An aluminium beam slides 20 mm up and down between two columns, dry and only when a setter turns a handwheel. Design the piece that guides each end. Two a year.

The datum is the lower edge of the beam's end face, on its middle line. The beam is 40 mm thick and 90 mm high. It ends in a channel 50 mm wide, whose floor lies 10 mm beyond the end face and whose mouth is 50 mm back along the beam. The end face has M5 threads 12 and 30 mm up. A 6 mm cross pin, 45 mm long, goes through the beam 15 mm back from the end and 53 mm up. It is fitted last, from the side, with the beam already in the channel.

The load is a tilt of 31 N m about the beam's long axis at each end.

Dry, slow sliding on anodised aluminium suits acetal, and for two pieces I mill it from a block.

The shoe is a cap: a 40.3 mm pocket fits over the beam and reaches 25 mm back along it. Outside it is 49.8 mm wide, which leaves 0.2 mm of play in the channel, and 0.5 mm stays free at the channel's floor. The side walls are 4.75 mm thick and backed by the beam, so they work only in compression.

The shoe is 85 mm high because height resists the tilt. The 31 N m becomes about 540 N near the top on one side and near the bottom on the other, under 1 MPa on the acetal.

Two M5 screws hold it, their heads sunk 5.5 mm so that they can't touch the channel, over a 4 mm web. A 10 mm hole through both walls lets the cross pin in and leaves room for its ends.

The part in CadQuery (millimetres):

```python
"""Beam shoe. Caps the beam's end, at x = 0, and slides in the column."""

import cadquery as cq

CLEARANCE = {4: 4.5, 5: 5.5, 6: 6.6, 8: 9, 10: 11, 12: 13.5}
COUNTERBORE = {4: 8, 5: 10, 6: 11, 8: 15, 10: 18}
COLUMN_X = 380
COLUMN_L = 70
CHANNEL_W, CHANNEL_D = 50, 60
BEAM_L = 790
BEAM_T = 40
BEAM_H = 90
SHOE_SCREWS, SHOE_PLAY, SHOE_WEB = (12, 30), 0.2, 4
TANG_PIN_Z = 53
PIN_ACCESS = 10

back = COLUMN_X - COLUMN_L / 2 + CHANNEL_D - BEAM_L / 2 - 0.5

beam = cq.Workplane("XY", origin=(-25, 0, 0)).box(25, BEAM_T + 0.3, BEAM_H, centered=(False, True, False))

result = (
    cq.Workplane("XY", origin=(-25, 0, 0))
    .box(back + 25, CHANNEL_W - SHOE_PLAY, BEAM_H - 5, centered=(False, True, False))
    .cut(beam)
    .copyWorkplane(cq.Workplane("YZ", origin=(back, 0, 0)))
    .pushPoints([(0, z) for z in SHOE_SCREWS])
    .cboreHole(CLEARANCE[5], COUNTERBORE[5], back - SHOE_WEB)
    .copyWorkplane(cq.Workplane("XZ", origin=(0, -CHANNEL_W / 2, 0)))
    .pushPoints([(COLUMN_X - BEAM_L / 2, TANG_PIN_Z)])
    .hole(PIN_ACCESS, CHANNEL_W)
)
```
